- Tie rod in a parallelogram arm; it keeps the hand level while the arm moves.
- Each arm uses two alike; 4 a year.
- Pivots 120 mm apart. At each, a 623 ball bearing (3 x 10 x 4) is clamped by an M3 screw on a metal nose, 5 mm across, that stands 2 mm out of the neighbouring ear.
- So the bearings lie from 2 to 6 mm beyond the ears' faces, both on the same side.
- Another link passes 10 mm beyond the ears, over the screws' heads, which are 3 mm high.
- Pull up to 50 N, slowly varying; swings through about 110°.
- Any slack here shows up enlarged at the fingertips.

The rod only pulls, so it can be a straight flat bar. I print it in PETG lying flat, so the layers run along the pull and not across it.

It is 5 mm thick and runs from 1 to 6 mm beyond the ears, which leaves 1 mm of air toward the ears and 4 mm toward the other link. The screws' heads reach 9 mm beyond the ears, so they pass that link with 1 mm to spare. The bar is 12 mm wide and the eyes are 15 mm. The thinnest section, through a bearing seat, has about 26 mm²: 50 N / 26 = 2 MPa, so stretch and creep stay small.

Both bearings go in from the same face, 4 mm deep, against a 1 mm ledge on the ear's side. The 8 mm hole through the ledge clears the 5 mm nose. The seats are 10.2 mm, with 0.2 mm for epoxy: a printed bore varies too much for a press fit, and a bonded bearing has no slack. A 0.4 mm chamfer leads each bearing in.

The model, in CadQuery:

```python
"""Level rod. Its face toward the ears is z = 0, which lies 1 mm beyond them; z points away from the ears."""

import cadquery as cq

LEAD_IN, GLUE = 0.4, 0.2  # a printed seat's chamfer, and its play for the epoxy: the printer scatters too much for a press fit
BEARINGS = {"623": (3, 5.2, 10, 4)}  # bore, inner ring, outside, width
LINK = 120
ROD_W = 12
ROD_T = 5
ROD_EYE = 15


def seat(bearing, mouth, floor, through):
    """A printed bearing seat from z = mouth to its shoulder, which runs out in a cone to the bore behind."""
    r, ledge = (BEARINGS[bearing][2] + GLUE) / 2, 0.6
    end = floor - (r - ledge - through / 2)
    return (
        cq.Workplane("XZ")
        .polyline([(0, mouth), (r + LEAD_IN, mouth), (r, mouth - LEAD_IN), (r, floor), (r - ledge, floor), (through / 2, end), (0, end)])
        .close()
        .revolve(360, (0, 0), (0, 1))
    )


eyes = [(0, 0), (LINK, 0)]

rod = (
    cq.Workplane("XY")
    .box(LINK, ROD_W, ROD_T, centered=(False, True, False))
    .union(cq.Workplane("XY").pushPoints(eyes).circle(ROD_EYE / 2).extrude(ROD_T))
    .cut(cq.Workplane("XY").pushPoints(eyes).circle(8 / 2).extrude(ROD_T))
)

bearing_seat = seat("623", ROD_T, ROD_T - BEARINGS["623"][3], 8)
for x, y in eyes:
    rod = rod.cut(bearing_seat.translate((x, y, 0)))

result = rod
```
